Background: nuts and springs on the ends of a pump's tie rods need a cover against acid fumes. It comes off by hand whenever the springs are checked.

Measured from the flat seat under the springs, along the rod:
1. A spring stack Ø23 reaches to 11.7 mm.
2. An M10 nut, 16 mm across flats, reaches to 20.1 mm.
3. The rod's M10 thread goes on to 27 mm and is all that the cover can hold on to.
4. The seat is a strip 39 mm wide, centred on the rod; the cover should close on it.

No load but a hand's grip. Room temperature 0 to 40 °C, with splashes of acid and alkali. 3,600 a year, so each must be quick to make.

3,600 a year pays for a mould, and polypropylene stands up to the splashes at little cost. The thread forms on a pin that unscrews.

The cap is a cup of 34 mm across and 33 mm long, with walls of 2.5 mm. At the mouth its inside is 29 mm, 3 mm clear of the springs all round, and the rim fits on the 39 mm strip.

A boss inside carries the M10 thread. It begins 20.5 mm from the seat, just above the nut, so the cap holds on 6.5 mm of rod, about four turns. That is enough for a cover and quick to undo.

Crossed ribs, 1.2 mm thick, join the boss to the wall. In the mould they hold the cap on its core while the thread pin turns out. Walls are drafted by 1°, and the bevelled end is blended.

The model, in CadQuery:

```python
"""Cap."""

from math import cos, radians, sin, tan
import cadquery as cq

DRAFT = 1
TAPER = tan(radians(DRAFT))
TIE_D = 10
CAP_D, CAP_L, CAP_CHAMFER = 34, 33, 7
CAP_WALL, CAP_BOSS_Z, CAP_RIB_T, CAP_RIB_Z = 2.5, 20.5, 1.2, 24


def cone(d, z0, z1):
    """A round that widens by the draft from z0 to z1."""
    return (
        cq.Workplane("XZ")
        .polyline([(0, z0), (d / 2, z0), (d / 2 + TAPER * (z1 - z0), z1), (0, z1)])
        .close()
        .revolve(360, (0, 0, 0), (0, 1, 0))
    )


def dome(d, length, bevel):
    """A drafted round with a bevelled, blended end."""
    r = d / 2 - TAPER * (length - bevel)
    # distances from the bevel's corners to the ends of their blends
    low = bevel / 2 * tan(radians(45 - DRAFT) / 2)
    high = bevel / 2 * tan(radians(45) / 2)
    slope = cos(radians(45))
    return (
        cq.Workplane("XZ")
        .lineTo(d / 2, 0)
        .lineTo(r + low * sin(radians(DRAFT)), length - bevel - low * cos(radians(DRAFT)))
        .tangentArcPoint((r - low * slope, length - bevel + low * slope), relative=False)
        .lineTo(r - bevel + high * slope, length - high * slope)
        .tangentArcPoint((r - bevel - high, length), relative=False)
        .lineTo(0, length)
        .close()
        .revolve(360, (0, 0, 0), (0, 1, 0))
    )


roof = CAP_L - CAP_WALL

# ribs hold the cap on the mould's core while the thread pin unscrews
rib = (
    cq.Workplane("XY", origin=(0, 0, CAP_RIB_Z))
    .rect(CAP_D, CAP_RIB_T)
    .extrude(CAP_L - CAP_RIB_Z, taper=-DRAFT)
)
ribs = rib.union(rib.rotate((0, 0, 0), (0, 0, 1), 90))
cavity = dome(CAP_D - 2 * CAP_WALL, roof, CAP_CHAMFER - CAP_WALL / 2).cut(ribs)

result = (
    dome(CAP_D, CAP_L, CAP_CHAMFER)
    .cut(cavity)
    .union(cone(TIE_D + 2 * CAP_WALL, CAP_BOSS_Z, roof))  # boss that screws on the tie rod
    .cut(cq.Workplane("XY").circle(TIE_D / 2).extrude(roof))
)
```
